Three small swinging blades of a robotic mower need a carrier that spins at 3,000 rpm with 0.2 N m. Heights count from the flange face of the aluminium hub above it: the hub has a 34 mm flange, a spigot of 12 × 2.5 mm and three M4 threads at radius 12.5 mm; the blades turn on M4 shoulder screws at radius 62.5 mm, entered from below, whose shoulders stop 3 mm under the face. A fixed shield above has a collar of 25.3 mm outer radius that ends 4.8 mm over the face, and its underside falls from 13.3 mm at radius 52 mm to 7.3 mm at radius 76 mm. Each blade pulls outward with 18 N and may strike stones; wet grass must not wind round the shaft. 20,000 a year.

Stones and wet grass ask for a tough disc that doesn't rust, and the stresses are low: at 72 mm radius the rim runs at 22.6 m/s, so its hoop stress is about 1,360 × 22.6² = 0.7 MPa. Moulded PA6-GF30 is ample.

The plate is 3 mm thick, which puts its flat underside where the screws' shoulders stop. It has no ribs or pockets to collect clippings. Stiffness comes from above: a raised rim and six low radial ribs.

Bosses of 10 mm at the pivots rise to 5.3 mm over the hub's face, under the shield, and give the threaded inserts their depth; blades are changed often, and a thread cut in nylon would wear. The 12.1 mm bore centres the disc on the hub. A ring stands outside the shield's collar with 1 mm of gap and overlaps it by 3 mm, so grass has to turn twice to reach the shaft.

CAD program (FreeCAD, mm):

```python
"""Blade disc. z is up, from the blades' underside; the hub's flange face lies at z = 4.2."""

import math
import FreeCAD as App
import Part
from FreeCAD import Vector

FINE_DRAFT = 0.6  # bosses, ribs and deep walls
CUT_CIRCLE = 180
BLADES = 3
BLADE_L = 35
BLADE_W = 18
BLADE_EYE = 8
DISC_R, DISC_Z, DISC_T, DISC_SCREW_R = 72, 1.2, 3, 12.5  # DISC_Z is the height of the plate's underside
HUB_SPIGOT_D = 12


def slope(degrees):
    return math.tan(math.radians(degrees))


def cone(x, y, z0, z1, d):
    """A boss of diameter d at z0, widening toward z1."""
    height = abs(z1 - z0)
    return Part.makeCone(d / 2, d / 2 + height * slope(FINE_DRAFT), height, Vector(x, y, z0), Vector(0, 0, z1 - z0))


def rib(start, end, z0, z1, t=1.6):
    """A drafted rib between two points in plan, t thick at its root z0."""
    a, b = Vector(*start), Vector(*end)
    along = (b - a).normalize()
    side = along.cross(Vector(0, 0, 1))
    outlines = []
    for z, by in ((z0, 0), (z1, abs(z1 - z0) * slope(FINE_DRAFT))):
        p, q = a + along * by + Vector(0, 0, z), b - along * by + Vector(0, 0, z)
        half = side * (t / 2 - by)
        outlines.append(Part.makePolygon([p + half, q + half, q - half, p - half, p + half]))
    return Part.makeLoft(outlines, True, True)


def polar(shape, count, start=0):
    """Copies of the shape, evenly spaced around the z axis."""
    return [shape.rotated(Vector(0, 0, 0), Vector(0, 0, 1), start + i * 360 / count) for i in range(count)]


PIVOT_R = round(math.sqrt((CUT_CIRCLE / 2) ** 2 - (BLADE_W / 2) ** 2) - BLADE_L + BLADE_EYE, 1)

top = DISC_Z + DISC_T
profile = [(HUB_SPIGOT_D / 2 + 0.05, DISC_Z), (DISC_R, DISC_Z), (DISC_R - 0.3, top + 3), (DISC_R - 2.2, top + 3),
           (DISC_R - 2.5, top), (28.3, top), (28.1, 12), (26.4, 12), (26.2, top), (HUB_SPIGOT_D / 2 + 0.05, top)]
outline = Part.makePolygon([Vector(r, 0, z) for r, z in profile + profile[:1]])
disc = Part.Face(outline).revolve(Vector(0, 0, 0), Vector(0, 0, 1), 360)

ribs = polar(rib((27.5, 0), (DISC_R - 1.5, 0), top - 1, top + 1.5, 2), 2 * BLADES)
bosses = polar(cone(PIVOT_R, 0, 9.5, top - 1, 10), BLADES)
disc = disc.multiFuse(ribs + bosses).removeSplitter()

holes = polar(Part.makeCylinder(2.5, 20, Vector(PIVOT_R, 0, 0)), BLADES)  # for a heat-set insert M4
holes += polar(Part.makeCylinder(4.4 / 2, 20, Vector(DISC_SCREW_R, 0, 0)), BLADES, 180 / BLADES)

result = disc.cut(holes)
Part.show(result)
```
